- A finger knob used twice on a microscope: hanging under the stage, to move the slide fore and aft, and at the side, to raise the condenser. 4,000 a year.
- It is mounted on a knurled brass hub, 10 mm across and 14 mm long, that ends level with the knob's mounting face, the datum.
- The hub sits on a 7.95 mm shaft. Under the stage this shaft runs on to 30 mm.
- There, a wave washer of 8.2 to 14 mm diameter also presses on the mounting face with 25 N, and a separate knob, 21 mm across, turns from 30.3 mm on.
- Load: 10 N at the rim, with the drive against its stop.
- Turned with two fingers, often by feel. Wiped with 70% ethanol; 5 to 40 °C.

Two fingers need a long grip, but another knob turns at 30.3 mm. So this one is 30 mm long, which leaves 0.3 mm between them. It is 26.4 mm across, wider than its neighbour, so the two can be told apart by feel. The washer's drag, 0.15 x 25 x 5.55 = 21 N mm, then takes 1.6 N at the rim.

It is moulded in ABS as a cup that opens away from the mounting face. A solid knob of this size would sink and cool slowly; here floor, hub and outer wall are about 2 to 2.7 mm thick outside the flutes, with draft. Sixteen flutes, 0.6 mm deep, run out through the open end, so the mould needs no slides.

A drafted bore would grip the brass hub at one end only. It is therefore reamed parallel to 9.92 mm, for a 0.08 mm press. It is reamed right through, which also clears the long shaft. At the stop the knurl carries 10 x 13.2 / 5 = 26 N.

CAD program (OpenSCAD, mm):

```openscad
// Stage knob.

$fn = 96;

eps = 0.1;

insert = 10;  // knurled brass hub: outside
bore = insert - 0.08;
r = 13.2;
length = 30;
hub = 7;
count = 16;
plain = 10;
flute_width = 2.6;
flute_depth = 0.6;

function xy(p) = [p[0], p[1]];

// The arc of radius r that rounds corner p between its neighbours a and b.
function fillet(a, p, b, r, steps = 16) =
    let (
        u = (a - p) / norm(a - p),
        v = (b - p) / norm(b - p),
        half = acos(u * v) / 2,
        centre = p + (u + v) / norm(u + v) * r / sin(half),
        from = p + u * r / tan(half) - centre,
        to = p + v * r / tan(half) - centre,
        start = atan2(from[1], from[0]),
        sweep = atan2(cross(from, to), from * to)
    )
    [for (i = [0 : steps])
        centre + r * [cos(start + sweep * i / steps), sin(start + sweep * i / steps)]];

// A polygon from corners [u, v] or [u, v, radius].
module outline(points) {
    n = len(points);
    polygon([
        for (i = [0 : n - 1])
            each len(points[i]) < 3
                ? [points[i]]
                : fillet(xy(points[(i + n - 1) % n]), xy(points[i]),
                         xy(points[(i + 1) % n]), points[i][2])
    ]);
}

// A round flute from [r, z] foot out through the small end at tip.
module flute(width, depth, foot, tip) {
    r = (pow(width, 2) / 4 + pow(depth, 2)) / (2 * depth);
    run = tip - foot;
    translate([foot[0] + r - depth, 0, foot[1]])
        rotate([0, atan2(run[0], run[1]), 0])
            cylinder(r = r, h = norm(run) + 1);
}

// A moulded knob with round flutes.
difference() {
    rotate_extrude()
        outline([
            [bore / 2, 0],
            [r, 0],
            [r - 0.5, length, 0.8],
            [r - 2.4, length],
            [r - 2.7, 2.5, 0.6],
            [hub + 0.3, 2.5, 0.6],
            [hub, length - 4],
            [bore / 2, length - 4]
        ]);

    for (i = [0 : count - 1])
        rotate([0, 0, (i + 0.5) * 360 / count])
            flute(flute_width, flute_depth,
                  [r - 0.5 * plain / length, plain], [r - 0.5, length]);
}
```
